Design the insulation between a coil and the side of its stator tooth, in a 200 V servo motor. Each of twelve teeth has two sides: 288,000 pieces a year.

Sizes are radii along the tooth's middle line, and distances from that line.
- The tooth's side is flat, 8 mm from the middle, from radius 54.8 to 72. The yoke's floor stands square to it and runs out to 19.3 mm. The tooth's tip overhangs to 12.3 mm, and its underside slopes away from the slot, from radius 54.8 at the tooth's side to 53 at the tip's edge.
- The stack is 70 mm long. End insulators have lips 75.2 mm apart that can stop the piece from sliding.
- The coil's first three layers run the full height of the slot and reach 13.8 mm from the middle. A fourth, beside the yoke, reaches 15.6 mm.
- Creepage from wire to core: at least 2.5 mm
- Class F, 155 °C; dipped in varnish after winding

Copper needs the slot's room, so the liner should be thin: 0.25 mm of polyester film, laminated with aramid paper for class F. It is cut on a steel-rule die and folded hot over a form into a channel, with 0.3 mm inside its bends.

The channel's back lies on the tooth's side. One flange runs under the tip out to 13.8 mm, as far as the three layers that reach it. The tip slopes away from this flange, so that round its edge wire and core are still at least 2.6 mm apart. The other covers the yoke to 18.5 mm, past the fourth layer and 0.8 mm short of the slot's corner.

The length is 75 mm. That leaves 2.5 mm beyond each end of the stack, and with the film's thickness the way from wire to core is 2.75 mm. It also leaves 0.2 mm between the lips, so the liner can neither creep out during winding nor jam when it is fitted.

The model, in CadQuery:

```python
"""Slot liner."""

import cadquery as cq

STACK_L = 70
TOOTH_W = 16
SLOT_FROM, SLOT_TO = 54.8, 72
LINER_T = 0.25
LINER_BEND = 0.3
LINER_OVER = 2.5  # with its thickness, 2.75 of creepage from wire to core
LINER_REACH = (13.8, 18.5)  # from the tooth's middle, at the tip and at the yoke

x, t = TOOTH_W / 2, LINER_T
tip, yoke = LINER_REACH

liner = (
    cq.Workplane("XY")
    .workplane(offset=-LINER_OVER)
    .polyline([
        (x, SLOT_FROM),
        (tip, SLOT_FROM),
        (tip, SLOT_FROM + t),
        (x + t, SLOT_FROM + t),
        (x + t, SLOT_TO - t),
        (yoke, SLOT_TO - t),
        (yoke, SLOT_TO),
        (x, SLOT_TO),
    ])
    .close()
    .extrude(STACK_L + 2 * LINER_OVER)
)
liner = liner.edges("|Z").filter(lambda e: abs(e.Center().x - (x + t)) < 0.01).fillet(LINER_BEND)
liner = liner.edges("|Z").edges("<X").fillet(LINER_BEND + t)

result = liner
```
